A closed transformer cabinet is lifted by two M12 eye bolts, one near each side, with the slings plumb from a spreader beam. Under each eye we need a member that takes the pull down to a front and a rear upright, so that the 2 mm cap carries none of it. That is 120 a year.

The datum is the eye bolt's axis and the underside of the cap. The bolt has a 30 mm shank, measured from the top of the cap. Each end is held by an M10 bolt 159 mm down, in line with the eye, against the inner face of an upturned flange. These faces stand 200 mm forward and 195 mm back. Both flanges belong to one steel plate, which keeps them apart. Its upper face lies 22 mm below the M10 bolts, and the bends inside the flanges have a radius of 5 mm. The uprights' side walls stand 18 mm outboard of the eye's axis.

Allow 415 kg for the machine, half on each eye.

Each eye pulls 415/2 × 9.81 = 2,036 N, midway between supports 395 mm apart. A level bar of this section would see about 630 MPa there. So the strap is a bow: a short seat under the cap, two straight arms sloping down at about 37°, and upright feet. The arms mainly pull, and the plate holds the feet apart.

It is S355, 34 × 10 mm, laser cut and bent. The width leaves 1 mm to the uprights' side walls. The inside bend radius of 25 mm keeps the outer fibres to 10/60 = 17% stretch.

The weak point is the 15 mm hole that locates a weld nut for the eye bolt. Taking the 60 mm seat as a beam between its bends, 30.5 N m on 19 × 10²/6 = 317 mm³ gives 96 MPa. With the arms' pull and uneven seating I allow 130 MPa, against a yield of 355. A proof lift must confirm it.

All holes lie near bends, so they are drilled after bending.

The part in build123d (millimetres):

```python
"""Lifting strap. Hangs a front and a rear upright from an eye bolt; its seat, z = 0, lies under the cap, which holds the two straps apart."""

from build123d import *

CLEAR = {3: 3.4, 4: 4.5, 5: 5.5, 6: 6.6, 8: 9, 10: 11, 12: 13}
HEIGHT = 1633
DEPTH = 610
SKIN = 2
PLATE = 5  # thickness of the uprights' walls, and of the flanges that the feet lie against
FOOT_H = 80
UPRIGHT_L = 1410
UPRIGHT_Z = FOOT_H + UPRIGHT_L / 2
UPRIGHT_FRONT, UPRIGHT_REAR = -130, 285
FRAME_BOLT_Z = 687
LIFT_Y = 80
LIFT_SEAT = 60
LIFT_W, LIFT_T, LIFT_BEND_R, LIFT_PILOT = 34, 10, 25, 15  # S355: 130 MPa at the weld nut under the hanging machine
LIFT_FOOT = (-16, 34)  # a lifting strap's end and knee, from its frame bolt
LIFT_FEET_Y, LIFT_BOLT_Z = (UPRIGHT_FRONT + 2 * PLATE - LIFT_Y, UPRIGHT_REAR - 2 * PLATE - LIFT_Y), UPRIGHT_Z + FRAME_BOLT_Z - HEIGHT + SKIN


def outline(plane, points):
    """A closed outline; a third number rounds that corner."""
    if sum(a[0] * b[1] - a[1] * b[0] for a, b in zip(points, points[1:] + points[:1])) < 0:
        points = points[::-1]
    with BuildSketch(plane) as sketch:
        Polygon(*[p[:2] for p in points], align=None)
        for p in points:
            if len(p) > 2 and p[2]:
                fillet(sketch.vertices().sort_by_distance((p[0], p[1], 0))[0], p[2])
    return sketch.sketch


def bent(plane, path, t, r=None):
    """The section of sheet of thickness t that lies left of the path, with inner radius r."""
    r, near = r or t, [Vector(p) for p in path]
    lefts = [(b - a).normalized().rotate(Axis.Z, 90) for a, b in zip(near, near[1:])]
    one, other = [], []
    for p, a, b in zip(near, lefts[:1] + lefts, lefts + lefts[-1:]):
        far, turn = p + (a + b) * (t / (1 + a.dot(b))), a.cross(b).Z
        radii = (0, 0) if abs(turn) < 1e-6 else (r + t, r) if turn > 0 else (r, r + t)
        one.append((p.X, p.Y, radii[0]))
        other.append((far.X, far.Y, radii[1]))
    return outline(plane, one + other[::-1])


def holes(plane, places, d):
    with BuildSketch(plane) as sketch:
        with Locations(*places):
            Circle(d / 2)
    return sketch.sketch


def lifting_bow():
    (front, rear), (foot, knee) = LIFT_FEET_Y, (LIFT_BOLT_Z + z for z in LIFT_FOOT)
    with BuildPart() as bow:
        extrude(bent(Plane.YZ, [(rear, foot), (rear, knee), (LIFT_SEAT / 2, 0), (-LIFT_SEAT / 2, 0), (front, knee), (front, foot)], LIFT_T, LIFT_BEND_R), LIFT_W / 2, both=True)
    return bow.part


with BuildPart() as strap:
    add(lifting_bow())
    extrude(holes(Plane.XZ, [(0, LIFT_BOLT_Z)], CLEAR[10]), DEPTH, both=True, mode=Mode.SUBTRACT)
    Hole(LIFT_PILOT / 2)

result = strap.part
```
